Users lose caps. This cord ties the cap of a pocket cleaner to its case, and must let the cap come off and hang aside while the nozzle is in a panel.

In mm, x from the nozzle's axis and y from the tool's butt, everything in the seam plane: the cap's side wall ends at x 5.25, y 205.8. It has a keyhole for a 1.4 cord, and behind it a recess 2.9 across and 0.7 deep that starts at x 3.9. The case's collar ends at x 5.75, y 163, with a 1.6 hole; behind it, up to x 4.7, is room 3.0 across. The collar splits along the seam, so this end can be laid in. The cap must lift 13.5 to clear the nozzle. At each push the cap end moves 11 towards the case. With the cap on, the cord should stay beside the nozzle, within x 43. Yearly quantity: 100,000.

The anchors are only 43 apart with the cap on, but the cap must lift clear and swing away, so the cord has to be longer than the gap it spans. It is moulded as a zigzag, about 90 along its length, that folds up beside the nozzle and reaches no further than x 26.

Polypropylene is flexible enough at 1.4 diameter and stands repeated bending. The whole shape lies in one plane, so a simple two-part mould makes it. The bends have a radius of 2.6 to spread the flexing.

Both ends carry a stud, 2.8 across and 0.7 thick. One snaps into the cap's keyhole, and a small collar outside the wall keeps it from sliding into the cap's mouth. The other lies behind the collar's wall and is trapped when the case closes. A knob 2.6 long stands outside that wall, so the cord cannot be pushed inwards.

The model, in FreeCAD:

```python
"""Tether."""

import FreeCAD as App
import Part
from FreeCAD import Vector
import math

PLAY = 0.2
FIT = 0.05
COLLAR_W = 11.5
LOOP_X = COLLAR_W / 2 - 1.05
CAP_W = 10.5
MOUTH = (7.8, 12.8, 3)
ANCHOR_Y, STUD_Y, TETHER_D, TETHER_R, STUD_D, STUD_T, KNOB_W = 163, 205.8, 1.4, 2.6, 2.8, 0.7, 2.6
TETHER = [(MOUTH[0] / 2, STUD_Y), (7.2, STUD_Y), (25.8, 187.6), (5, 183.2), (5, 179), (21.3, 172), (21.3, 166.6), (10, ANCHOR_Y), (LOOP_X - STUD_T - 0.1, ANCHOR_Y)]

X = Vector(1, 0, 0)


def rounded_path(points, radius):
    edges = []
    start = points[0]
    for before, corner, after in zip(points, points[1:], points[2:]):
        u = (before - corner).normalize()
        v = (after - corner).normalize()
        half = u.getAngle(v) / 2
        setback = radius / math.tan(half)
        a = corner + u * setback
        b = corner + v * setback
        middle = corner + (u + v).normalize() * (radius / math.sin(half) - radius)
        edges.append(Part.LineSegment(start, a).toShape())
        edges.append(Part.Arc(a, middle, b).toShape())
        start = b
    edges.append(Part.LineSegment(start, points[-1]).toShape())
    return Part.Wire(edges)


path = rounded_path([Vector(x, y, 0) for x, y in TETHER], TETHER_R)
profile = Part.Wire(Part.Circle(Vector(*TETHER[0], 0), X, TETHER_D / 2).toShape())
tether = path.makePipeShell([profile], True, False)

studs = []
for x, y in (TETHER[0], TETHER[-1]):  # studs behind the walls of cap and collar
    studs.append(Part.makeCylinder(STUD_D / 2, STUD_T, Vector(x, y, 0), X))

# collar that keeps the stud out of the cap's mouth
collar = Part.makeCylinder(STUD_D / 2 - PLAY, STUD_T, Vector(CAP_W / 2 + FIT, STUD_Y, 0), X)

knob = Part.makeCylinder(STUD_D / 2, KNOB_W, Vector(COLLAR_W / 2 + 0.1, ANCHOR_Y, 0), X)
knob = knob.makeFillet(0.5, [e for e in knob.Edges if isinstance(e.Curve, Part.Circle)])

result = tether.multiFuse(studs + [collar, knob]).removeSplitter()
Part.show(result)
```
